- Turns a hollow sleeve that bends a robot's wrist, and also holds that sleeve's rear bearing in place.
- Datum: the sleeve's rear end face; forward is positive.
- Sleeve: outside 100 mm, bore 80, ten M4 threads on 90 in its end.
- Bearing: its inner ring begins at 43.0, and a shim of about 0.5 mm lies behind it. The shim is 109 across.
- Pinion: 18 teeth, module 1.5, 20°, centre distance 90, teeth from −12.5 to 0.5.
- A neighbouring gear turns round the sleeve from 8 forward, with a bore of 117. Screw heads stand 5 mm out of its rear face.
- Other shafts up to 77 across turn inside.
- Torque: 90 N m continuous, 225 N m peak; greased.
- Make 800 a year.

The pinion fixes the teeth: 2 × 90 / 1.5 − 18 = 102, 156 mm over the tips. The face is 12 mm, from −12 to 0, half a millimetre inside the pinion at each end.

The gear's web seats on the sleeve's end, and that contact carries the torque. Ten M4 screws need 225 / (10 × 0.045 × 0.12) = 4.2 kN each, which 12.9 screws hold. So no key weakens the thin sleeve.

A long collar reaches forward over the sleeve to 42.5 mm and backs the bearing's shim. It is 109 mm outside, like the shim, and passes the neighbour's bore with 4 mm a side. Its bore of 100.04 mm also centres the gear, and is ground. Because the web seats first, the shim decides the bearing's end play and the collar can't strain it.

I turn it from 42CrMo4 tube, which wastes less than bar, then hob it and harden the teeth by induction.

CAD program (build123d, mm):

```python
"""Bend gear. The sleeve's rear end face, the brief's datum, lies at z = -166; z points forward."""

import math
from dataclasses import dataclass
from types import SimpleNamespace as Sizes
from build123d import *

OUTER_ARM = 1605
TIGHT = 0.008  # a side, where a bearing's ring, a pin or a key is pressed in
BACKLASH = 0.05  # off each spur tooth
BEAM = Sizes(front=1401, flange=32, r=(124, 114), wall=7, flat=-12, foot=18, window=(1150, 1360, 50), bore=84, bosses=((740, 1100), 70), boss_y=-20)
COLLAR = Sizes(r=114, z=(BEAM.front - OUTER_ARM, -112), bolts=(8, 5, 208), cap_bolts=(5, 10, 211), cap=14, spigot=2)
MAIN_BEARING, SLEEVE_BEARING, INNER_BEARING = (160, 186, 13), (100, 125, 13), (70, 90, 10)
SHIM = 0.5  # nominal; the one behind this sleeve's bearing is picked in steps of 0.02, and leaves at most that much end play
JOINT = Sizes(r=100, back=-12, skirt=-6, spigot=11.5, seat=15, floor=35, neck=170, thread=190, bush=98, bolts=(5, 9, 142), pins=107)  # along a slanted axis
WRIST_BORE = 60
RING = Sizes(module=1.5, teeth=(18, 102), face=12, z=(-146, -166, -185), bolts_4=(5, 10, 139), bolts_5=(4, 10, 90))
PITCH = {3: 0.5, 4: 0.7, 5: 0.8, 6: 1, 8: 1.25, 10: 1.5, 12: 1.75, 16: 2, 20: 2.5}
CLEAR = {3: 3.4, 4: 4.5, 5: 5.5, 6: 6.6, 8: 9, 10: 11, 12: 13.5, 16: 17.5, 20: 22}
COUNTERBORE = {4: 8, 5: 10, 6: 11, 8: 15, 10: 18, 12: 20, 16: 26}
CUT = Mode.SUBTRACT
X = Vector(1, 0, 0)
Z = Vector(0, 0, 1)


def sin(angle):
    return math.sin(math.radians(angle))


def cos(angle):
    return math.cos(math.radians(angle))


def tan(angle):
    return math.tan(math.radians(angle))


def level(z, way=1):
    """The plane at height z that looks up (1) or down (-1)."""
    return Plane((0, 0, z), X, Z * way)


def circle(count, d, first=0, centre=(0, 0)):
    return [(centre[0] + d / 2 * cos(first + 360 * k / count), centre[1] + d / 2 * sin(first + 360 * k / count)) for k in range(count)]


def corners(points):
    """Each corner of a polygon, the ways to its neighbours, and its radius or chamfer."""
    for before, here, after in zip([points[-1], *points], points, [*points[1:], points[0]]):
        p = Vector(*here[:2])
        yield p, (Vector(*before[:2]) - p).normalized(), (Vector(*after[:2]) - p).normalized(), here[2] if len(here) > 2 else 0


def outline(points):
    """The face inside corners (x, y) or (x, y, radius)."""
    stops = []
    for p, a, b, r in corners(points):
        half = a.get_angle(b) / 2
        stops.append((p + a * (r / tan(half)), p + (a + b).normalized() * (r / sin(half) - r), p + b * (r / tan(half))) if r else (p,))
    edges = []
    for here, after in zip(stops, [*stops[1:], stops[0]]):
        edges += [Edge.make_three_point_arc(*here)] if len(here) > 1 else []
        edges.append(Edge.make_line(here[-1], after[0]))
    return Face(Wire(edges))


def chamfered(points):
    """A polygon whose corners (r, z, chamfer) are broken."""
    return [(q.X, q.Y) for p, a, b, c in corners(points) for q in ((p + a * c, p + b * c) if c else (p,))]


def turned(profile, on=Plane.XY, mode=Mode.ADD):
    """Revolves a half section (r, z, chamfer) about the plane's normal."""
    rounded(chamfered(profile), on, mode)


def rounded(profile, on=Plane.XY, mode=Mode.ADD):
    """Revolves a half section (r, z, radius) about the plane's normal."""
    revolve(on * (Plane.XZ * outline(profile)), Axis(on.origin, on.z_dir), mode=mode)


@dataclass
class Holes:
    """Holes that start on a face. tap: length of thread, of size d. seat: diameter and depth of a counterbore, which starts `over` above the face. flat: bored to a flat floor."""

    face: Plane
    at: list
    d: float
    depth: float
    tap: float = 0
    seat: tuple = ()
    over: float = 0
    through: bool = False
    ream: bool = False
    fine: float = 0
    flat: bool = False

    @property
    def pitch(self):
        return self.fine or PITCH[self.d]

    @property
    def core(self):
        return round(self.d - self.pitch + 0.01, 1) if self.tap else self.d

    @property
    def sunk(self):
        return self.seat[1] if self.seat else 0

    def seats(self, lift=0):
        """Where the heads of screws bear."""
        return [self.face.location * Pos(*p, lift - self.sunk) for p in self.at]

    def threads(self):
        ends = [[list(self.face.from_local_coords((*p, z))) for z in (-self.sunk, -self.tap)] for p in self.at]
        return [{"male": False, "d": self.d, "pitch": self.pitch, "from": a, "to": b} for a, b in ends]


def clear(face, at, d, wall, sunk=None, **more):
    return Holes(face, at, CLEAR[d], wall, seat=() if sunk is None else (COUNTERBORE[d], sunk), through=True, **more)


def drill(*sets):
    for h in sets:
        top, steps = h.over + 0.01, []
        for d, depth in [*([h.seat] if h.seat else []), *([(h.d, h.tap)] if h.tap else []), *([] if h.tap == h.depth else [(h.core, h.depth)])]:
            steps, top = [*steps, (d / 2, top), (d / 2, -depth)], -depth
        point = 0 if h.through or h.flat else h.core / 2 * tan(20)
        cutter = Solid.revolve(Plane.XZ * outline([(0, h.over + 0.01), *steps, (0, top - point)]), 360, Axis.Z)
        add([h.face.location * Pos(*p) * cutter for p in h.at], mode=CUT)


def bolt_circle(bolts, centre=(0, 0)):
    """Bolts that straddle the x axis."""
    return circle(bolts[1], bolts[2], 180 / bolts[1], centre)


def tooth_gaps(module, teeth, z0, z1):
    """Cuts involute teeth of 20 degrees, with a tooth on the x axis."""
    pitch = module * teeth / 2
    base, root, tip = pitch * cos(20), pitch - 1.25 * module, pitch + 1.1 * module

    def involute(r):
        angle = math.acos(min(base / r, 1))
        return math.degrees(math.tan(angle) - angle)

    def flank(r, way):
        half = 90 / teeth + math.degrees(BACKLASH / 2 / pitch) + involute(r) - involute(pitch)
        return Vector(r * cos(half), way * r * sin(half), z0)

    low = max(base, root)
    edges = [Edge.make_three_point_arc(flank(low, way), flank((low + tip) / 2 - 0.1 * module, way), flank(tip, way)) for way in (-1, 1)]
    edges += [Edge.make_line(flank(root, way), flank(low, way)) for way in (-1, 1) if low > root]
    outside = Vector(tip + module, 0, z0)
    edges += [Edge.make_line(flank(root, -1), flank(root, 1)), *(Edge.make_line(flank(tip, way), outside) for way in (-1, 1))]
    gap = Solid.extrude(Face(Wire(edges)), Z * (z1 - z0))
    add([Rot(0, 0, 360 * (k + 0.5) / teeth) * gap for k in range(teeth)], mode=CUT)


def radial(r, z, count, first=0):
    """Planes that look outward, evenly round the z axis."""
    return [Plane((x, y, z), Z, (x, y, 0)) for x, y in circle(count, 2 * r, first)]


def cross_pins(d, r, z, count, first=0):
    """Holes for dowels, reamed through a hub and its tube together."""
    return [Holes(face, [(0, 0)], d, r - WRIST_BORE / 2, through=True, ream=True) for face in radial(r, z, count, first)]


NECK_Z = COLLAR.z[1] - COLLAR.spigot  # front of the main bearing
ROOT_Z = NECK_Z - MAIN_BEARING[2]  # its back
SLEEVE_BEARINGS_Z = (-123, -95)
ROOT_SEAT = SLEEVE_BEARING[1] / 2 - 2 * TIGHT
RING_D = RING.module * (RING.teeth[1] + 2)
GEAR_BACK = [z - RING.face for z in RING.z]
FLAT_RINGS = Sizes(
    clamp=(SLEEVE_BEARING[1] + 0.5, 168, 3.8, [(*p, CLEAR[5]) for p in bolt_circle(RING.bolts_4)]),  # ground on both faces
    roll=(117, SLEEVE_BEARING[1] - 0.4, SHIM, []),
    bend=(SLEEVE_BEARING[0] + 0.4, 109, SHIM, []),
    bush=(JOINT.bush + 0.4, 120, SHIM, [(*p, 6.2) for p in circle(4, JOINT.pins + 1, 45)]),
    bearing=(84, INNER_BEARING[1] - 0.4, SHIM, []),
    tie=(MAIN_BEARING[0] + 0.4, 169, SHIM, []),
)
CLAMP_RING_Z, SLEEVE_SHIM_Z = ROOT_Z - FLAT_RINGS.clamp[2], SLEEVE_BEARINGS_Z[0] - SHIM
REGISTER, REGISTER_Z = ROOT_SEAT - 0.02, SLEEVE_SHIM_Z - 0.01
RING_RIM = [[(RING_D / 2, back, 0.5), (RING_D / 2, front, 0.5)] for back, front in zip(GEAR_BACK, RING.z)]
GEAR_PIN_Z, GEAR_SEAT, SLEEVE_END = GEAR_BACK[2] - 5, 69, GEAR_BACK[2] - 12  # the flange gear on the inner sleeve
RING_PROFILES = [
    [(58.5, GEAR_BACK[0], 0.5), *RING_RIM[0], (74, RING.z[0]), (74, CLAMP_RING_Z), (REGISTER, CLAMP_RING_Z), (REGISTER, REGISTER_Z, 0.5), (58.5, REGISTER_Z)],
    [(40, GEAR_BACK[1], 0.5), *RING_RIM[1], (54.5, RING.z[1]), (54.5, REGISTER_Z, 0.3), (50.02, REGISTER_Z, 0.5), (50.02, RING.z[1]), (40, RING.z[1])],
    [(GEAR_SEAT / 2, SLEEVE_END, 0.5), (42, SLEEVE_END, 0.5), (42, GEAR_BACK[2]), *RING_RIM[2], (69, RING.z[2]), (66, RING.z[2] - 7), (GEAR_SEAT / 2, RING.z[2] - 7, 0.5)],
]
RING_HOLES = [
    [clear(level(GEAR_BACK[0], -1), bolt_circle(RING.bolts_4), 5, CLAMP_RING_Z - GEAR_BACK[0])],
    [clear(level(GEAR_BACK[1], -1), bolt_circle(RING.bolts_5), 4, RING.face)],
    cross_pins(5, 42, GEAR_PIN_Z, 4),
]
k = 1

with BuildPart() as p:
    turned(RING_PROFILES[k])
    tooth_gaps(RING.module, RING.teeth[1], GEAR_BACK[k], RING.z[k])
    drill(*RING_HOLES[k])

result = p.part
```
